A toy robot needs a raised breastplate on its chest shell, whose barrel-shaped face lies, at mid-width, 22.6 mm ahead of the shell's parting at z = 157 mm above the floor and 20 mm ahead at z = 166, and falls back about 8 mm by x = 34 mm from the middle. Red studs 6.1, 7.1 and 6.1 mm across show through it at x = -15.3, 0 and 15.3, z = 156.8, and on each side a four-sided rim 2.8 mm high, about x = 21 to 30 and z = 151 to 161, passes through it. It stays under a collar (z = 165 at the middle, 170 at x = 19) and yokes (168.7 farther out), above flank pads that end at z = 135.3, and clear of a triangular window with corners at (0, 130.4) and (±13.6, 147.6) and a 2.9 mm frame; children handle it, and 100,000 are needed a year.

The plate only has to look like armour and stay on, so it is one ABS moulding, coloured through and cemented down. Paint would cost a mask and would wear under fingers.

Its back copies the chest's surface with 0.06 mm left for cement. Its face follows 1.5 mm above the shell, so the thickness is even wherever nothing is raised. Two bevelled pectorals rise to 2.6 mm. Seams 0.35 mm deep and creases 0.5 mm deep break up the surface without cutting through.

Left and right wings join above the window, so one piece places all five openings together. The stud holes flare outward by 0.7° a side. The openings for the rims are about 0.3 to 1 mm clear at the panel's back and flare by 8°, so the panel drops over the rims without a fight. The outline steps round window frame, collar and yokes, and its edges have 0.7° of draft for the straight pull.

The model, in CadQuery:

```python
"""Chest panel."""

import math
import cadquery as cq

FRONT = -1
RIGHT, LEFT = -1, 1
DRAFT = 1.5
CORE_DRAFT = 0.7  # the panel's outer edge, grooves and stud holes
CEMENT = 0.06  # bond line between the panel and the chest shell
TORSO = [(z, x, x, front, back) for z, x, front, back in [
    (73, 25, 9, 9), (78, 26, 13.5, 14), (87, 27.3, 17, 16.5), (97, 27.9, 19.3, 18), (105, 27.4, 20, 18), (113, 26.3, 21.2, 18),
    (119, 26.9, 22.2, 18), (126, 31.8, 23.2, 18.5), (135, 36.4, 24.2, 19), (146, 38.6, 24.2, 19.5), (157, 39, 22.6, 19),
    (166, 39, 20, 17.5), (173, 38.9, 16.2, 14.5), (179, 38.6, 11, 11)]]
FULLNESS = 2.9
CHEST_PANEL = [(2.6, 151), (3.8, 152.4), (9, 152.4), (10.2, 151), (14.6, 151), (17.6, 147.6), (12.8, 141.3), (20.4, 136), (26.5, 136.6), (32, 143.5), (34.4, 152), (34.4, 163.5), (32.5, 168.2), (26.9, 168.2), (19.5, 169.6), (15.8, 166.4), (6.5, 167), (4.5, 164.5)]
PANEL_HIGH = 1.5
PECTORAL = [(15.6, 141.4), (25, 137.6), (31.4, 145.6), (32.6, 164.4), (25, 166.6), (18.4, 162.6), (18.6, 148.4)]
CHEST_SEAMS = [((15.6, 159.4), (17.4, 168.6)), ((15.2, 154.2), (13.4, 150.4))]
PECTORAL_CREASES = [((21.6, 146.6), (26.4, 141.4)), ((23.8, 148.4), (29.4, 146.6))]
DOT_Z, DOTS = 156.8, [(-15.3, 6.4), (0, 7.4), (15.3, 6.4)]  # x and diameter
SIDE_DOT = [(22.2, 152.2, 2.4), (29, 152.6, 3), (28.8, 159.4, 3), (22.4, 160.2, 2)]
DOT_RIM = 1.2


def tan(degrees):
    return math.tan(math.radians(degrees))


def spot(u, v, w):
    """The point that lies w along the y axis and u, v across it."""
    return cq.Vector(u, w, v)


def flipped(points, side=-1):
    return [(side * u, *rest) for u, *rest in points]


def both(half):
    """A symmetric outline from its one half."""
    return [*half, *flipped([p for p in reversed(half) if p[0]])]


def corners_of(points):
    """Each corner with the directions in and out of it, and whether the outline runs anticlockwise (1) or not (-1)."""
    corners = [cq.Vector(*p[:2]) for p in points]
    pairs = list(zip(corners, corners[1:] + corners[:1]))
    ways = [(b - a).normalized() for a, b in pairs]
    return [(p, ways[k - 1], ways[k]) for k, p in enumerate(corners)], math.copysign(1, sum(a.cross(b).z for a, b in pairs))


def offset_corners(points, grow):
    corners, turn = corners_of(points)
    return [p + cq.Vector(a.y + b.y, -a.x - b.x) * (turn * grow / (1 + a.dot(b))) for p, a, b in corners]


def outline(points, w, grow=0):
    """The closed run of edges through corners (u, v) or (u, v, radius), set outward by grow."""
    (corners, turn), runs = corners_of(points), []
    for given, moved, (_, a, b) in zip(points, offset_corners(points, grow), corners):
        run, bend = [moved], math.atan2(a.cross(b).z, a.dot(b))
        if any(given[2:]):
            r = max(given[2] + grow * math.copysign(1, bend * turn), 0.2)
            reach = r * math.tan(abs(bend) / 2)
            run = [moved - a * reach, moved + (b - a).normalized() * (r / math.cos(bend / 2) - r), moved + b * reach]
        runs.append([spot(q.x, q.y, w) for q in run])
    edges = []
    for run, following in zip(runs, runs[1:] + runs[:1]):
        if len(run) > 1:
            edges.append(cq.Edge.makeThreePointArc(*run))
        edges.append(cq.Edge.makeLine(run[-1], following[0]))
    return edges


def prism(points, a, b, draft=DRAFT, grow=0, at=None):
    """An outline drawn along the y axis from a to b. It narrows toward b by its draft, and has its true size at a, or at "at"."""
    rate, at = math.copysign(1, b - a) * tan(draft), a if at is None else at
    rings = [outline(points, w, grow - rate * (w - at)) for w in (a, b)]
    wires = [cq.Wire.assembleEdges(ring) for ring in rings]
    walls = [
        cq.Face.makeFromWires(cq.Wire.makePolygon([p.startPoint(), p.endPoint(), q.endPoint(), q.startPoint()], close=True))
        for p, q in zip(*rings) if p.geomType() == "LINE"
    ]
    if any(any(p[2:]) for p in points):
        # the rounded corners and both ends
        loft = cq.Solid.makeLoft(wires, True)
        others = [face for face in loft.Faces() if any(edge.geomType() == "CIRCLE" for edge in face.Edges())]
    else:
        others = [cq.Face.makeFromWires(wire) for wire in wires]
    return cq.Solid.makeSolid(cq.Shell.makeShell(walls + others))


def running(steps):
    """The running total of the steps, from 0."""
    totals = [0]
    for step in steps:
        totals.append(totals[-1] + step)
    return totals


def place(marks, s):
    """How many of the rising marks lie at or below s."""
    return sum(mark <= s for mark in marks)


def even(rows, count):
    """Rows at even steps, on curves that pass through the given ones and never overshoot them; each comes with its slopes."""
    steps = [math.hypot(b[0] - a[0], max(abs(q - p) for p, q in zip(a[1:], b[1:]))) for a, b in zip(rows, rows[1:])]
    rates = [[(q - p) / h for p, q in zip(a, b)] for a, b, h in zip(rows, rows[1:], steps)]
    slopes = [rates[0], *([2 * p * q / (p + q) if p * q > 0 else 0 for p, q in zip(a, b)] for a, b in zip(rates, rates[1:])), rates[-1]]
    marks, out = running(steps), []
    for i in range(count):
        s = i * marks[-1] / (count - 1)
        k = min(place(marks, s), len(steps)) - 1
        t, h = (s - marks[k]) / steps[k], steps[k]
        out.append([(1 + 2 * t) * (1 - t) ** 2 * a + t * (1 - t) ** 2 * h * p + t * t * (3 - 2 * t) * b + t * t * (t - 1) * h * q
                    for a, b, p, q in zip(rows[k], rows[k + 1], slopes[k], slopes[k + 1])])
    near = [(out[max(k - 1, 0)], out[min(k + 1, count - 1)]) for k in range(count)]
    return [(row, [(q - p) / (b[0] - a[0]) for p, q in zip(a[1:], b[1:])]) for row, (a, b) in zip(out, near)]


def grown(rows, grow, count):
    """Even rows of (z, and sizes outward from the middle), moved outward square to their surface."""
    out = []
    for (z, *sizes), slopes in even(rows, count):
        mean = sum(slopes) / len(slopes)
        rise = -grow * mean / math.hypot(1, mean)
        out.append((z + rise, [size + s * rise + grow * math.hypot(1, s) for size, s in zip(sizes, slopes)], max(map(abs, slopes))))
    return out


def arch(half, high, fullness, lean, count):
    """Points at even steps over half a superellipse, whose flanks lean in."""
    turns = [k * math.pi / 200 for k in range(201)]
    rises = [abs(math.sin(t)) ** (2 / fullness) if 0 < k < 200 else 0 for k, t in enumerate(turns)]
    fine = [complex((half - lean * r) * math.copysign(abs(math.cos(t)) ** (2 / fullness), math.cos(t)), high * r) for t, r in zip(turns, rises)]
    run = running([abs(b - a) for a, b in zip(fine, fine[1:])])
    points = [fine[0]]
    for k in range(1, count):
        s = run[-1] * k / count
        i = place(run, s) - 1
        points.append(fine[i] + (fine[i + 1] - fine[i]) * (s - run[i]) / (run[i + 1] - run[i]))
    return [*points, fine[-1]], run[-1] / count


def torso_form(grow=0, count=20, past=1.2):
    """The smooth front half of the torso, grown or shrunk all round. It reaches a little past its parting."""
    wires = []
    for z, (half, _, front, _), steep in grown(TORSO, grow, count):
        high = front + past
        lean = min(tan(1.2) * min(math.hypot(1, steep), 4) * high, half / 2)
        points, step = arch(half, high, FULLNESS, lean, 10)
        points = [spot(p.real, z, FRONT * (p.imag - past)) for p in points]
        ways = [spot(-lean, 0, way * FRONT * high).normalized() * step for way in (1, -1)]
        wires.append(cq.Wire.assembleEdges([
            cq.Edge.makeSpline(points, tangents=ways, parameters=list(range(11)), scale=False),
            cq.Edge.makeLine(points[-1], points[0]),
        ]))
    return cq.Solid.makeLoft(wires)


def depth_at(u, z):
    """How far the torso's front surface lies from its parting."""
    k = min(max(place([row[0] for row in TORSO], z), 1), len(TORSO) - 1)
    below, above = TORSO[k - 1], TORSO[k]
    t = min(max((z - below[0]) / (above[0] - below[0]), 0), 1)
    _, half, _, front, _ = (a + (b - a) * t for a, b in zip(below, above))
    return front * max(1 - abs(u / half) ** FULLNESS, 0) ** (1 / FULLNESS)


def bevelled(points, high, slope=0.55):
    """The stamp of an armour plate whose edges are bevelled where they leave the surface."""
    depths = [max(depth_at(*p), 2.5) for p in points]
    below, above, far = 1, high + 1, max(depths) + high + 5
    rings = [([-0.6] * len(points), slope * below + 0.35), ([d - below for d in depths], slope * below), ([d + above for d in depths], -slope * above), ([far] * len(points), -slope * above - 0.3)]
    return cq.Solid.makeLoft([
        cq.Wire.makePolygon([spot(p.x, p.y, FRONT * w) for p, w in zip(offset_corners(points, grow), levels)], close=True)
        for levels, grow in rings
    ], True)


def stroke(a, b, wide=0.7):
    """The outline of a straight seam."""
    a, b = cq.Vector(*a), cq.Vector(*b)
    across = (b - a).normalized().cross(cq.Vector(0, 0, 1)) * (wide / 2)
    return [(p.x, p.y) for p in (a + across, b + across, b - across, a - across)]


def chest_patch(points, grow=0, draft=DRAFT):
    """The stamp of a panel or opening, along the pull of the front shell; true to size where the surface lies at depth 22."""
    return prism(points, -0.6 * FRONT, FRONT * (22 + 9), draft, grow, FRONT * 22)


def groove(points, floor):
    return cq.Workplane(obj=chest_patch(points, draft=-CORE_DRAFT)).cut(floor)


seam_floor = torso_form(PANEL_HIGH - 0.35)
crease_floor = torso_form(2.1)
pectoral_form = torso_form(2.6)

panel = cq.Workplane(obj=torso_form(PANEL_HIGH))
for s in (RIGHT, LEFT):
    for seam in CHEST_SEAMS:
        panel = panel.cut(groove(flipped(stroke(*seam), s), seam_floor))
    panel = panel.union(cq.Workplane(obj=pectoral_form).intersect(bevelled(flipped(PECTORAL, s), 2.6, 0.7)))
    for crease in PECTORAL_CREASES:
        panel = panel.cut(groove(flipped(stroke(*crease, 1), s), crease_floor))
panel = panel.intersect(chest_patch(both(CHEST_PANEL), draft=CORE_DRAFT))
panel = panel.cut(torso_form(CEMENT))

for x, d in DOTS:
    r = d / 2 - 0.05
    panel = panel.cut(cq.Solid.makeCone(r, r + 15 * tan(CORE_DRAFT), 15, cq.Vector(x, -15, DOT_Z), cq.Vector(0, -1, 0)))
for s in (RIGHT, LEFT):
    panel = panel.cut(prism(flipped(SIDE_DOT, s), -16, -28, grow=DOT_RIM + 0.2, draft=-8))

result = panel
```
